The end stop of a robot's turning base is a polyurethane block that slides along a curved, greased track. This part closes each end of the block. On one side a dog strikes it; on the other it meets an abutment. Radii are from the turning axis, heights from the track's floor.

- Track walls at radii 255 and 341 mm.
- A fixed keeper covers the track outside radius 336 mm, with its underside at 20 mm. It ends 3° short of each abutment. The part must not lift out.
- Block: radii 256.5 to 325.5 mm, heights 1 to 76 mm, bonded to this part.
- Dog: reaches out to radius 300 mm, heights 39 to 54 mm, with a radial face.
- Abutment: radii 253 to 330 mm up to 35 mm high, and from 305 mm outward up to 77 mm.
- Force in the worst hit: 207 kN.
- At most 20 mm of track for each.
- Two in each robot, 2,000 a year.

The dog touches only a strip 15 mm high, while the block behind needs its whole face pressed. That makes this a plate in bending. The block answers with 207 kN / (69 × 75 mm) = 40 MPa, and the plate overhangs the dog by 38 mm downward. At 15 mm thick it sees 6 × 40 × 38² / 2 / 15² = 770 MPa. Structural steel would fold. Wear steel of 450 HB yields at about 1,200 MPa, and the rest is needed at the dog's outer corner, since the block reaches 25 mm further out than the dog.

I cut it by laser from 15 mm plate, since every guide it needs lies in the outline. It is 77 mm high, as high as the abutment, and runs from radius 255.5 to 334 mm. At the bottom a toe, 19 mm high, reaches out to 340 mm and so 4 mm under the keeper. That leaves 0.5 mm of play at the inner wall, 0.7 mm at the outer wall and 1 mm under the keeper, which suits a greased track and a laser-cut edge. Against an abutment the toe has run out from under the keeper, and only the toe at the block's other end, where the dog strikes, still holds the block down.

The model, in CadQuery:

```python
"""Trailing stop. One of the two steel end plates; its toe runs under the keeper.

x is the radius from the turning axis, y the height above the underside of the robot's foot, and z runs through the plate. The track's floor lies at y = 184."""

import cadquery as cq

NOSE_TOP = 204
TRACK_FLOOR = 184
TRAIL_RADII = (255.5, 334)
TRAIL_TOP = 261
TRAIL_THICK = 15
TRAIL_TOE = 6

TRAIL_FACE = [
    (TRAIL_RADII[0], TRACK_FLOOR),
    (TRAIL_RADII[1] + TRAIL_TOE, TRACK_FLOOR),
    (TRAIL_RADII[1] + TRAIL_TOE, NOSE_TOP - 1),
    (TRAIL_RADII[1], NOSE_TOP - 1),
    (TRAIL_RADII[1], TRAIL_TOP),
    (TRAIL_RADII[0], TRAIL_TOP),
]

plate = cq.Workplane("XY").polyline(TRAIL_FACE).close().extrude(TRAIL_THICK)
# the two corners on top of the toe
plate = plate.edges("|Z exc (<Y or >Y)").fillet(1)
# the four corners at the floor and the top
plate = plate.edges("|Z and (<Y or >Y)").fillet(2)

result = plate
```
